- A hand hold on the side of a camera platform. The operator pushes, lifts and steadies the platform with it.
- Datum: the outer face of the platform's side beam, at mid length.
- Two spacers, 8 mm across, stand 20 mm out from that face, 22 mm each side of the middle. An M4 screw comes through each and reaches 7.5 mm beyond it.
- Spheres of 25 mm radius at the ends of the beam leave 41 mm each side of the middle.
- It may reach 49 mm out from the face.
- Load: up to 40 N, when someone lifts the whole stand with its camera by one grip.
- Bare hands, indoors, several times a day.
- Needed: 100 a year.

A bar held in the fingers should be round and free of edges, so I start from 18 mm bright 6061-T6 bar. It is faced to 60 mm, which leaves 11 mm to each sphere, and both ends get a 1.8 mm chamfer. Anodising keeps the metal from marking hands.

The spacers need a flat to stand on. One milled 7.5 mm from the axis is 9.9 mm wide, so each 8 mm spacer bears on its whole end. The grip then reaches 20 + 7.5 + 9 = 36.5 mm from the beam, inside the limit. Fingertips curl round to the flat's own edges, so these are broken too, before the bar is anodised. The two long ones lose 0.3 mm each, and the 9.3 mm between them is still wide enough for the spacers. At the ends the chamfer does it: 1 mm would stop 0.5 mm short of the flat and leave 5.6 mm of sharp edge at each end, but 1.8 mm reaches 0.3 mm past it.

Two M4 holes, 44 mm apart, go into the flat. They are threaded 9.5 mm deep, more than the 7.5 mm of screw, and drilled to 12 mm. That leaves 4.5 mm of metal behind, so the side that the hand feels stays unbroken. At 40 N the bar is far stronger than it needs to be; the hand sets its diameter.

CAD program (CadQuery, mm):

```python
"""Grip. Along z, with a flat toward +x for its two spacers. The origin is on the bar's axis at mid length, 27.5 mm out from the beam's face, and +x points to the beam."""

import cadquery as cq

M4 = 4
M4_DRILL = 3.3
M4_TAP, M4_DEPTH = 9.5, 12  # blind M4 holes
EDGE = 0.3  # broken edge
GRIP_D, GRIP_CHAMFER = 18, 1.8  # the chamfer reaches in past the flat, and so breaks the flat's ends
GRIP_L, GRIP_FLAT = 60, 7.5
GRIP_SCREW_X = 22

flat = cq.Workplane("YZ", origin=(GRIP_FLAT, 0, 0))

grip = (
    cq.Workplane("XY")
    .circle(GRIP_D / 2)
    .extrude(GRIP_L / 2, both=True)
    .edges("%CIRCLE")
    .chamfer(GRIP_CHAMFER)
    .cut(flat.rect(2 * GRIP_D, 2 * GRIP_L).extrude(GRIP_D))
)
grip = grip.edges("|Z").edges(">X").chamfer(EDGE)  # the flat's long edges
grip = (
    grip.copyWorkplane(flat)
    .pushPoints([(0, side * GRIP_SCREW_X) for side in (-1, 1)])
    .cboreHole(M4_DRILL, M4, M4_TAP, M4_DEPTH)
)

result = grip
```
